A guide robot's head is a thin ABS dome that must come off by a small turn, without tools at these points. This part joins the dome's inside to the head plate.

Datum: head axis and the plate's top face.
- Dome: rim 2 mm below the datum, inner radius 255.7 mm there, narrowing upward by 1.5°. Nothing may show outside.
- Head plate: 3 mm thick, with a keyhole at radius 236 mm. Its slot is 8 mm wide and its round mouth 14 mm, 4° of turn apart.
- Free height under the plate: 9 mm.
- Load at each point when a visitor pushes the dome: 50 N sideways and 10 N upward.
- Indoors. Four per robot, eight a year.

The part has to hang on a thin painted shell and catch under a plate, so I make it one block with a headed peg, bonded inside the dome. Sintered PA12 gives the curved, tapered back and the undercut head in one piece without tooling.

The back follows the dome with 0.05 mm for adhesive. It is 36 mm wide and 20 mm high, about 720 mm², so 50 N loads the bond with only 0.07 MPa on average. The push acts at the plate, though, 11.5 mm below the bond's middle: 575 N mm on a section modulus of 36 × 20² / 6 = 2400 mm³ adds 0.24 MPa. The bond's lower edge so sees up to 0.31 MPa, still little for a structural adhesive. The block's underside rests on the plate and carries the dome's weight.

The peg is 7.2 mm in the 8 mm slot. Its head is 13 mm across and 3 mm thick, which passes the 14 mm mouth. It sits 0.5 mm below the plate, so the dome turns without jamming. Chamfers of 0.8 mm on the head help it find the mouth and still leave 1.7 mm of flat catch on each side of the slot. The head reaches 6.5 mm below the plate's top, which leaves 5.5 mm of the free height.

The model, in CadQuery:

```python
"""Dome block. Its peg's head catches under the head plate; the dome's two screws keep it from turning back.

z = 0 is the dome's rim, 2 mm below the plate's top face; the head axis is x = y = 0."""

import math
import cadquery as cq

DECK_Z = 955
HEIGHT = 1300
SHELL = 3
DOME_R, DOME_RIM_Z, DOME_WALL, DOME_DRAFT = 256, 965, 2.5, 1.5
PLATE = 3  # thickness of the head plate
TURNTABLE_H = 12
TOP_Z = DECK_Z - SHELL
HEAD_Z = TOP_Z + TURNTABLE_H
DOME_PEG_R = 236
PEG_D = 7.2
PEG_HEAD = (13, 3)
PEG_LIFT = 0.5


def tan(degrees):
    return math.tan(math.radians(degrees))


DOME_CENTRE = HEIGHT - DOME_R - DOME_RIM_Z
DOME_RIM_R = DOME_R / math.cos(math.radians(DOME_DRAFT)) + DOME_CENTRE * tan(DOME_DRAFT)

seat = HEAD_Z + PLATE - DOME_RIM_Z
catch = seat - PLATE - PEG_LIFT

# The drafted inside of the dome's wall, from the rim up to the dome's centre
inside_r = DOME_RIM_R - (DOME_WALL + 0.05) / math.cos(math.radians(DOME_DRAFT))
dome_inside = (
    cq.Workplane("YZ")
    .polyline([
        (0, 0),
        (inside_r, 0),
        (inside_r - DOME_CENTRE * tan(DOME_DRAFT), DOME_CENTRE),
        (0, DOME_CENTRE),
    ])
    .close()
    .revolve(360, (0, 0), (0, 1))
)

peg = cq.Workplane("XY", origin=(DOME_PEG_R, 0, catch)).circle(PEG_D / 2).extrude(seat - catch)
peg_head = (
    cq.Workplane("XY", origin=(DOME_PEG_R, 0, catch - PEG_HEAD[1]))
    .circle(PEG_HEAD[0] / 2)
    .extrude(PEG_HEAD[1])
    .edges("%CIRCLE")
    .chamfer(0.8)
)

foot = (
    cq.Workplane("XY", origin=(DOME_PEG_R - 10, 0, seat))
    .box(DOME_RIM_R - (DOME_PEG_R - 10), 36, 20, centered=(False, True, False))
    .intersect(dome_inside)
    .union(peg)
    .union(peg_head)
)

result = foot
```
